The work spindle of a hand dividing head needs designing. Positions run forward from the head's tilt axis, in mm.

- Taper roller bearing: bore 35, from 20 to 38.
- Worm wheel: bore 32, from −6 to 20, with a 5 × 5 × 16 key centred at 5; an M30 × 1.5 nut, 10 wide, behind it.
- Plain rear bearing: bore 25, from −47 to −22. Behind it a thrust bearing of 25 bore, 4 thick, and an M25 × 1.5 nut, 13 wide.
- Index plate: bore 45, seated at 45, three M4 screws at 27.5 radius. A fixed collar of 63.5 bore ends at 44.
- Chuck plate: face at 50, register bore 39 × 6 deep, thread 1 1/2 in × 8 TPI.
- Morse taper 2 socket in the nose; 12 mm bar passes right through.
- Load: 500 N at 148.5, and 20 N m.
- 2,000 a year, hand turned, oiled.

Diameters rise from the tail to the front flange, so wheel, nuts and thrust bearing all slide on from behind. The spindle is turned from 16MnCr5. Socket, journal and seats are case hardened and ground, while the threads stay soft so that they do not chip.

The bore is 14.5 mm. That passes the bar and still leaves about 66 mm of Morse taper; a wider bore would shorten the socket.

The bearing seat is 35.01 mm for a light press. The rear journal is 24.97 mm, a running fit. The flange, 63 mm across, carries the index plate and leaves 0.25 mm all round inside the fixed collar, to keep chips out.

On the nose, a plain register of 38.98 mm and the shoulder at 50 mm locate the chuck plate, and the thread only pulls. Even the largest bending moment, 500 N × 119.5 mm at the front bearing, over the rear journal's section modulus of about 1,350 mm³ would give only 44 MPa, so stiffness rather than strength sets the sizes.

The model, in OpenSCAD:

```openscad
// Spindle.

$fn = 96;

eps = 0.01;

FIT = 0.03;
SNUG = 0.02;

TAIL = -65;
NOSE_END = 72;
SHOULDER = 50;
SPINDLE_BORE = 14.5;  // the bore continues the taper's small end
NOSE_D = 38.1;
REGISTER_D = 39;
REGISTER_L = 4;
MORSE_D = 17.78;  // Morse taper 2 socket
MORSE_TAPER = 0.04995;
MORSE_L = (MORSE_D - SPINDLE_BORE) / MORSE_TAPER;
BEARING_D = 35;
BEARING_T = 18;
BEARING_AT = 20;
CONE_SEAT_D = BEARING_D + 0.01;
JOURNAL_D = 25;
THRUST_AT = -47;
FLANGE_D = 63;
FLANGE_AT = 39;
FLANGE_END = 45;
SPIGOT_D = 45;
WHEEL_BORE = 32;
WHEEL_W = 12;
WHEEL_HUB_D = 42;
KEY_W = 5;
KEY_L = 16;
KEY_AT = 5;
KEY_DEEP = 3;
NUT_THREAD = 30;
NUT_L = 10;
TAIL_THREAD_END = THRUST_AT - 2.5;
WHEEL_THREAD = [-WHEEL_W / 2 - NUT_L - 1, -WHEEL_W / 2 - 2];
NOSE_THREAD_AT = SHOULDER + REGISTER_L + 5;
TAIL_CREST_D = 24.96;  // M25 x 1.5, 6g: it passes freely through the rear bearing and centres the thrust washer
FLANGE_TAP_D = 4;
FLANGE_TAP_R = 27.5;

THREAD_CHAMFER = 1.2;
NOSE_CHAMFER = 2.2;
EDGE_CHAMFER = 0.5;


module body() {
    relief_end = WHEEL_THREAD[1] + 2.5;
    seat_start = BEARING_AT + 0.5;
    rotate_extrude()
        polygon([
            [0, TAIL],
            // tail thread
            [TAIL_CREST_D / 2 - THREAD_CHAMFER, TAIL],
            [TAIL_CREST_D / 2, TAIL + THREAD_CHAMFER],
            [TAIL_CREST_D / 2, TAIL_THREAD_END],
            // rear journal
            [(JOURNAL_D - FIT) / 2, TAIL_THREAD_END],
            [(JOURNAL_D - FIT) / 2, WHEEL_THREAD[0]],
            // wheel nut thread and its relief
            [NUT_THREAD / 2 - THREAD_CHAMFER, WHEEL_THREAD[0]],
            [NUT_THREAD / 2, WHEEL_THREAD[0] + THREAD_CHAMFER],
            [NUT_THREAD / 2, WHEEL_THREAD[1]],
            [(NUT_THREAD - 2.5) / 2, WHEEL_THREAD[1]],
            [(NUT_THREAD - 2.5) / 2, relief_end],
            // wheel seat
            [(WHEEL_BORE - SNUG) / 2 - EDGE_CHAMFER, relief_end],
            [(WHEEL_BORE - SNUG) / 2, relief_end + EDGE_CHAMFER],
            [(WHEEL_BORE - SNUG) / 2, seat_start],
            // front bearing seat
            [CONE_SEAT_D / 2 - EDGE_CHAMFER, seat_start],
            [CONE_SEAT_D / 2, seat_start + EDGE_CHAMFER],
            [CONE_SEAT_D / 2, BEARING_AT + BEARING_T],
            // bearing shoulder
            [WHEEL_HUB_D / 2, BEARING_AT + BEARING_T],
            [WHEEL_HUB_D / 2, FLANGE_AT],
            // flange
            [FLANGE_D / 2, FLANGE_AT],
            [FLANGE_D / 2, FLANGE_END - EDGE_CHAMFER],
            [FLANGE_D / 2 - EDGE_CHAMFER, FLANGE_END],
            // spigot
            [(SPIGOT_D - SNUG) / 2, FLANGE_END],
            [(SPIGOT_D - SNUG) / 2, SHOULDER],
            // register
            [(REGISTER_D - SNUG) / 2, SHOULDER],
            [(REGISTER_D - SNUG) / 2, SHOULDER + REGISTER_L],
            // nose thread and its relief
            [(NOSE_D - 4.6) / 2, SHOULDER + REGISTER_L],
            [(NOSE_D - 4.6) / 2, NOSE_THREAD_AT],
            [NOSE_D / 2, NOSE_THREAD_AT],
            [NOSE_D / 2, NOSE_END - NOSE_CHAMFER],
            [NOSE_D / 2 - NOSE_CHAMFER, NOSE_END],
            [0, NOSE_END]
        ]);
}


module bore() {
    rotate_extrude()
        polygon([
            [0, TAIL - eps],
            [SPINDLE_BORE / 2, TAIL - eps],
            [SPINDLE_BORE / 2, NOSE_END - MORSE_L],
            [MORSE_D / 2, NOSE_END],
            [MORSE_D / 2, NOSE_END + eps],
            [0, NOSE_END + eps]
        ]);
}


module keyway() {
    translate([WHEEL_BORE / 2 - KEY_DEEP, 0, KEY_AT])
        rotate([90, 0, 90])
            linear_extrude(KEY_W)
                hull()
                    for (side = [-1, 1])
                        translate([0, side * (KEY_L - KEY_W) / 2])
                            circle(d = KEY_W);
}


module flange_taps() {
    for (k = [0 : 2])
        rotate([0, 0, 60 + 120 * k])
            translate([FLANGE_TAP_R, 0, FLANGE_AT - eps])
                cylinder(d = FLANGE_TAP_D, h = FLANGE_END - FLANGE_AT + 2 * eps);
}


difference() {
    body();
    bore();
    keyway();
    flange_taps();
}
```
